Front closure of an air cylinder: it seals the piston rod and stops the piston. Datum: the end facing the piston, z toward the front.

- Body: 33 bore to z = 5.1, its last 0.9 mm a lead-in that opens to 34, then 42 bore to the front face at z = 11
- Retaining ring DIN 472-42, z = 7.5 to 9.25; its lugs are 5.9 wide and are squeezed inward to fit
- Air enters through the wall of the 33 bore, z = -1 to 1.8
- Rod: 16 nominal, 15.9 before chrome and about 15.94 with it, sliding; separate guides with 0.01 to 0.11 of play take the side load, so the rod needs more play than they have
- Rod seal 16 x 22 x 3; gasket 30.5 x 1.5 in the 33 bore
- Bumper 25 x 18 x 2.5 with a bead 26.2 x 0.7, standing 1 mm out toward the piston
- 2.5 kN at each hard stop, for millions of cycles; 1.5 MPa proof
- 10,000 a year

The rod slides directly in this piece, so it is turned from 6061-T6 and hard anodised. The bearing is bored to 16.1 before coating, loose enough to leave side load to the guides. Spigot, bearing and both seal grooves come from one chucking, so they run true to each other.

A nose of 29, 1 mm long, leaves a ring-shaped space for the incoming air. Behind it the 32.9 spigot carries the gasket groove.

Each stop pushes the 41.7 flange against the retaining ring. It is 2.3 thick, with R0.5 at its roots on both faces against fatigue. The boss is 29.5, which leaves 6.25 mm beside it, above the small root, for the ring's 5.9 mm lugs.

The bumper's pocket is 1.5 deep, with an undercut at its floor that holds the bead.

CAD program (build123d, mm):

```python
"""Collar."""

from build123d import *

BORE, STROKE = 32, 25
TRAVEL = STROKE + 0.4  # from bumper to bumper: the stroke is 25 +1.5/0
EDGE = 0.3  # edge break
LEAD = 0.5  # lead-in chamfer
BODY_L = 56
FRONT_RING = (42, 1.75, 44.5, 4.1, 5.9, 2.5, 10)  # DIN 472
REAR_RING = (34, 1.5, 35.7, 3.3, 5.4, 2.5, 7)  # DIN 472
REAR_RIM = 1.5  # both rims are narrower than DIN 472 asks for a ring's full load; the hardest stop shears them with 15 MPa
COVER_Z = REAR_RIM + REAR_RING[1]
COVER_T = 4.5
GLAND_DEPTH = 1.15
GLAND_W = 2
BUMPER_OD = 25
BUMPER_T = 2.5
BUMPER_PROUD = 1
BEAD_D, BEAD_T = 26.2, 0.7  # snaps into the undercut of its pocket
POCKET_D, POCKET_DEPTH = BUMPER_OD + 0.2, BUMPER_T - BUMPER_PROUD
UNDERCUT_D, UNDERCUT_W = BEAD_D + 0.2, BEAD_T + 0.2
CARRIER_Z = COVER_Z + COVER_T + BUMPER_PROUD  # retracted
CARRIER_FLANGE = 1.4
PILOT = 1.5
MAGNET_T = 3
MAGNET_PLAY = 0.2
CARRIER_L = CARRIER_FLANGE + MAGNET_T + MAGNET_PLAY + PILOT
PISTON_Z = CARRIER_Z + CARRIER_L - PILOT
PISTON_L = 5.5
SEAL_GROOVE_W = 3.2
COLLAR_SEAT = FRONT_RING[0]
FRONT_RIM = 1.75
FRONT_RING_Z = BODY_L - FRONT_RIM - FRONT_RING[1]
COLLAR_Z = PISTON_Z + PISTON_L + TRAVEL + BUMPER_PROUD
COLLAR_L = BODY_L - COLLAR_Z
COLLAR_BOSS_D, COLLAR_MOUTH = 29.5, 18.5  # the lugs of the squeezed ring pass the boss
COLLAR_MOUTH_DEPTH = 0.8  # below it the rod's bore backs the whole heel of the seal
FLANGE_D, FLANGE_T = COLLAR_SEAT - 0.3, 2.3
FLANGE_ROOT_R = 0.5  # on both faces, as every stop bends the flange; clear of the ring's lugs and the seat's lead-in
FLANGE_TOP = FRONT_RING_Z - COLLAR_Z
SPIGOT_SEAT = BORE + 1  # wider than the free piston seal, which passes the air drilling untouched
SPIGOT_D = SPIGOT_SEAT - 0.1
NOSE_D, NOSE_L = 29, 1  # relief that passes the air
FRONT_GLAND_Z = 2
FRONT_GLAND_D = SPIGOT_D - 2 * GLAND_DEPTH
ROD_SEAL_OD, ROD_SEAL_Z = 22, 5.8
ROD_BORE = 16
ROD_BEARING = ROD_BORE + 0.1  # coated, it has 0.135 of play: more than the guides, so that they take the side load
DOWN = (Align.CENTER, Align.CENTER, Align.MAX)


def half_section(*points):
    """A closed outline of (radius, z), to revolve about z."""
    with BuildSketch(Plane.XZ) as section:
        with BuildLine():
            Polyline(*points, close=True)
        make_face()
    return section.sketch


def circle_at(piece, radius, z):
    """The round edge of a turned piece at that radius and height."""
    return piece.edges().filter_by(GeomType.CIRCLE).sort_by_distance((radius, 0, z))[0]


nose, spigot, flange, boss = NOSE_D / 2, SPIGOT_D / 2, FLANGE_D / 2, COLLAR_BOSS_D / 2
under = FLANGE_TOP - FLANGE_T
with BuildPart() as collar:
    revolve(half_section((0, 0), (nose, 0), (nose, NOSE_L), (spigot - EDGE, NOSE_L), (spigot, NOSE_L + EDGE), (spigot, under),
                         (flange - EDGE, under), (flange, under + EDGE), (flange, FLANGE_TOP), (boss, FLANGE_TOP),
                         (boss, COLLAR_L - EDGE), (boss - EDGE, COLLAR_L), (0, COLLAR_L)), Axis.Z)
    fillet([circle_at(collar, spigot, under), circle_at(collar, boss, FLANGE_TOP)], FLANGE_ROOT_R)
    # Gasket groove
    with BuildSketch(Plane.XY.offset(FRONT_GLAND_Z)):
        Circle(flange)
        Circle(FRONT_GLAND_D / 2, mode=Mode.SUBTRACT)
    extrude(amount=GLAND_W, mode=Mode.SUBTRACT)
    # Bumper pocket, rod bearing, seal groove and mouth
    bearing, groove, mouth = ROD_BEARING / 2, ROD_SEAL_OD / 2, COLLAR_MOUTH / 2
    back, floor = ROD_SEAL_Z + SEAL_GROOVE_W, COLLAR_L - COLLAR_MOUTH_DEPTH
    revolve(half_section((0, 0), (POCKET_D / 2 + EDGE, 0), (POCKET_D / 2, EDGE), (POCKET_D / 2, POCKET_DEPTH),
                         (bearing + EDGE, POCKET_DEPTH), (bearing, POCKET_DEPTH + EDGE), (bearing, ROD_SEAL_Z), (groove, ROD_SEAL_Z),
                         (groove, back), (bearing, back), (bearing, floor), (mouth, floor),
                         (mouth, COLLAR_L - LEAD), (mouth + LEAD, COLLAR_L), (0, COLLAR_L)), Axis.Z, mode=Mode.SUBTRACT)
    with Locations((0, 0, POCKET_DEPTH)):
        Cylinder(UNDERCUT_D / 2, UNDERCUT_W, align=DOWN, mode=Mode.SUBTRACT)

result = collar.part
```
